- Nose cone on a drone's lift fan; it leads air smoothly onto the hub. 40 a year, for rotors of both hands.
- Datum: the end face of the motor shaft's 15 mm pilot.
- Above the datum the shaft continues as an M6 stud: a 2 mm neck, then thread up to 10 mm.
- The rotor hub's rim is 4 mm above the datum and 59.9 mm across. It turns with the cone but must not be clamped by it.
- The duct's lip is 25 mm above the datum; the cone stays below it.
- Spins at up to 8,400 rpm, outdoors.
- It comes off by hand to reach the rotor's screws, many times over its life.

Repeated removal rules out a thread cut in plastic, so the cone is printed in PA12 round an 8 mm blind hole, 12 mm deep, for a heat-set M6 insert. Common M6 inserts need those 8 mm: a 7 mm hole would be 1 mm too tight. The boss keeps a wall of 3 mm.

A 14 mm boss reaches down to the pilot's end face and stops there. The rim then stands 0.3 mm above the hub, so tightening the cone loads the shaft and not the rotor.

The outside starts at the hub's 59.9 mm, has a short upright edge of 1.2 mm and rises as a cone to a blunt nose 21 mm above the datum, 4 mm below the duct's lip. The body is solid, about 20 cm³ and 20 g. It has no closed hollow to trap powder, which would upset the balance at 8,400 rpm. Everything is round about the axis, so one piece serves both directions of rotation.

The stud's thread is right-handed on every shaft, so starting tends to unscrew the cone on clockwise rotors, and braking on the others. Nothing in the cone's shape locks it, so the stud gets a drop of low-strength thread locker each time the cone goes on, which still lets go by hand. The old locker is brushed off first, and the new drop must set before the fan runs.

The part in build123d (millimetres):

```python
"""Lift spinner. z points to the nose; the datum, the pilot's end face, lies at z = 43 (PILOT_TOP)."""

import math
from collections import namedtuple
from functools import cache
from build123d import *

GAP = 0.3  # beside printed faces
THIN_WALL = 1.2
Fan = namedtuple("Fan", "lip bore stack esc wire feed duct hub half_angle edges blade")
LIFT = Fan(68, 191, 36, (120, 26), 5, 6,
           [(191, 4, 6), (191, 68, 13.5), (218, 68, 13.5), (218, 44, 40), (202, 4, 6)],
           (31, 47), 16.5, (44, 7),  # the hub's radius and top; z of both edges, so far to each side of a blade's middle
           [(26, 16.5, 3.8), (70, 16.5, 3.1), (130, 16.5, 2.4), (192, 16.5, 2)])  # radius, half angle and thickness
HUB_LEDGE = 0.3
DRAFT = 1
LIFT_NOSE = 64
PILOT_TOP = 43
NOSE_TOP = 53
UP = (Align.CENTER, Align.CENTER, Align.MIN)


def tan(degrees):
    return math.tan(math.radians(degrees))


def bend_at(before, corner, after, radius):
    """Start, middle and end of the arc that rounds a corner."""
    u, v = (before - corner).normalized(), (after - corner).normalized()
    half = math.acos(max(u.dot(v), -1)) / 2
    reach = radius / math.tan(half)
    return corner + u * reach, corner + (u + v).normalized() * (radius / math.sin(half) - radius), corner + v * reach


def rounded(corners, close=True):
    """A wire through the corners (x, y) or (x, y, radius)."""
    points = [Vector(*c[:2]) for c in corners]
    runs = [bend_at(points[k - 1], p, points[(k + 1) % len(points)], c[2]) if len(c) > 2 else (p,) for k, (p, c) in enumerate(zip(points, corners))]
    edges = []
    for run, following in zip(runs, runs[1:] + runs[:close]):
        edges += [Edge.make_three_point_arc(*run)] if len(run) > 1 else []
        edges += [Edge.make_line(run[-1], following[0])] if (run[-1] - following[0]).length > 1e-6 else []
    return Wire(edges)


def outline(corners):
    face = Face(rounded(corners))
    return face if face.normal_at().Z > 0 else -face


def half_section(corners):
    """The corners (r, z) as a face to revolve about z."""
    return Plane.XZ * outline(corners)


def hub_waist(fan):
    """The hub is widest just under the blades, and drafted both ways from there."""
    return fan.edges[1] - 3


def hub_radius(fan, z):
    """Above the waist, between the blades."""
    return fan.hub[0] - HUB_LEDGE - (z - hub_waist(fan)) * tan(DRAFT)


def spinner(wall, boss_top):
    """A solid body on a boss that screws onto the shaft's nose through an M6 insert."""
    with BuildPart() as shell:
        revolve(half_section(wall))
        with Locations((0, 0, PILOT_TOP)):
            Cylinder(7, boss_top - PILOT_TOP, align=UP)
            Cylinder(4, NOSE_TOP + 2 - PILOT_TOP, align=UP, mode=Mode.SUBTRACT)  # common heat-set M6 inserts need 8 mm
    return shell.part


@cache
def make_lift_spinner():
    """Goes on with a drop of low-strength thread locker on the stud, each time."""
    r, rim = hub_radius(LIFT, LIFT.hub[1]), LIFT.hub[1] + GAP
    return spinner([(r, rim), (r, rim + THIN_WALL), (3, LIFT_NOSE, 8), (0, LIFT_NOSE), (0, rim)], NOSE_TOP + 2)


result = make_lift_spinner()
```
